Two long struts, left and right, prop the tail boom of a 45 kg unmanned helicopter from under its engine. This part is the straight member between a strut's two end fittings.

- The fittings' eyes are 744 mm apart, and each is held by one screw, so count them as pinned.
- The fittings' sockets face each other in line. Each is 22 mm deep, and their floors are 700 mm apart.
- Each fitting is 16 mm wide, and is bored to suit the member. At least 1.5 mm of wall must remain round the bore.
- Worst load: 250 N of compression, when a landing throws the boom down.
- The main rotor shakes the frame at 20 and 40 Hz. The member's own bending must lie clearly above both.
- Outdoors, in rain, from -30 to +40 °C.
- Twenty a year. Weight counts.

Vibration settles this section before strength does. A 12 mm aluminium tube with a 1 mm wall, pinned over 744 mm, bends at about 56 Hz. A 10 mm tube of the same wall comes to 46 Hz, too near the 40.

The same 12 mm tube has a second moment of 527 mm⁴ and buckles at π² × 69,000 × 527 / 744² = 650 N, which is 2.6 times the load. In a 16 mm fitting it leaves nearly 2 mm of wall round the bore.

It is cut to 699 mm, so about half a millimetre stays free at each socket's floor and the tube never holds the fittings apart. Some 21 mm at each end lie in the sockets for bonding, so the tube needs no holes.

Aluminium 6061-T6 is common as drawn tube and weighs 65 g here. The piece is sawn square and anodised black.

CAD program (OpenSCAD, mm):

```openscad
// Boom strut.

$fn = 96;

BOOM_Z = 520;
MODULE = 1.5;
PINION_TEETH = 20;
WHEEL_TEETH = 90;
BELT_CENTRES = 127.6;
LAY_X = -MODULE * (PINION_TEETH + WHEEL_TEETH) / 2;
ENGINE_X = LAY_X - BELT_CENTRES;
STUB_Z = 141;
STUB_REACH = 155;
// in flight, with the nose afloat on its isolators, the boom then bends at about 25 Hz, between the rotor's 20 and the blades' 40
STRUT_D = 12;
STRUT_WALL = 1;
STRUT_X = -860;
STRUT_DROP = 34;
EYE_T = 10;
END_W = 16;
END_KINK = 12;
END_REACH = 32;
END_SOCKET = 22;
END_OFFSET = (END_W - EYE_T) / 2;  // the socket is flush with the face that the eye lies on
CLAMP_HALF = 42;
STRUT_RUN = norm([ENGINE_X - STRUT_X, BOOM_Z - STRUT_DROP - STUB_Z]);
STRUT_SPLAY = atan2(STUB_REACH - CLAMP_HALF - 2 * END_OFFSET, STRUT_RUN - 2 * END_KINK);
STRUT_L = (STRUT_RUN - 2 * END_KINK) / cos(STRUT_SPLAY) - 2 * (END_REACH - END_SOCKET + 0.5);

module tube(d, wall, length) {
    linear_extrude(height = length)
        difference() {
            circle(d = d);
            circle(d = d - 2 * wall);
        }
}

tube(STRUT_D, STRUT_WALL, STRUT_L);
```
